- Closes one side of a spraying drone's body box and stiffens it in shear; 600 a year.
- It stands between two flat plates, each 1.21 mm thick, whose facing sides are 62.5 mm apart. Separate columns set that distance.
- Each plate has three slots for it, 24.25 × 1.46 mm, in line at a pitch of 105 mm, the middle one at the wall's centre.
- Arm bases at both ends leave 295.6 mm of length.
- At full thrust it carries up to 132 N of upright shear.
- Spray drift and damp reach it. It must lift out by hand once the upper plate is off.

The plates' slots suggest a flat piece with tabs and no screws: it is trapped when the upper plate closes, and lifts out when that comes off. I cut it by laser from 1.21 mm 7075-T6, which leaves 0.25 mm of play in the slots' width, and anodise it against the damp.

Three tabs on each long edge are 24 mm wide and end flush with the plates' outer faces. Between them the shoulders are 62.25 mm apart, 0.25 mm less than the gap, so the plates sit on their columns and never rock on the wall.

Strength is no issue: 132 / (62.25 × 1.21) is under 2 MPa. The length of 293 mm leaves 1.3 mm at each arm base. Outer corners are rounded by 0.5 mm, so that the tabs find their slots.

CAD program (FreeCAD, mm):

```python
"""Side wall."""

import math

import FreeCAD as App
import Part
from FreeCAD import Vector

LEAD_IN = 0.5
PLATE = 1.21
BAY = 62.5
WALL_LENGTH = 293
TAB, TAB_PITCH, WALL_PLAY = 24, 105, 0.25
Z = Vector(0, 0, 1)


def outline(points):
    """A face through square corner points; a third number rounds that corner."""
    corners = [Vector(p[0], p[1], 0) for p in points]
    edges, starts, ends = [], [], []
    for i, p in enumerate(points):
        corner = corners[i]
        start = end = corner
        if len(p) == 3:
            back = (corners[i - 1] - corner).normalize() * p[2]
            ahead = (corners[(i + 1) % len(corners)] - corner).normalize() * p[2]
            start, end = corner + back, corner + ahead
        starts.append(start)
        ends.append(end)
    for i, p in enumerate(points):
        if len(p) == 3:
            corner = corners[i]
            middle = corner + (starts[i] + ends[i] - corner * 2) * (1 - math.sqrt(0.5))
            edges.append(Part.Arc(starts[i], middle, ends[i]).toShape())
        edges.append(Part.LineSegment(ends[i], starts[(i + 1) % len(points)]).toShape())
    return Part.Face(Part.Wire(edges))


def wall_blank():
    """The tabs fill their slots, so that the walls carry the box's shear."""
    shoulder, tip = (BAY - WALL_PLAY) / 2, BAY / 2 + PLATE
    edge = [(-WALL_LENGTH / 2, shoulder, LEAD_IN)]
    for x in (-TAB_PITCH, 0, TAB_PITCH):
        edge += [(x - TAB / 2, shoulder), (x - TAB / 2, tip, LEAD_IN), (x + TAB / 2, tip, LEAD_IN), (x + TAB / 2, shoulder)]
    edge.append((WALL_LENGTH / 2, shoulder, LEAD_IN))
    return outline((edge + [(-p[0], -p[1], *p[2:]) for p in edge])[::-1])


wall = wall_blank().extrude(Z * PLATE)

result = wall
Part.show(result)
```
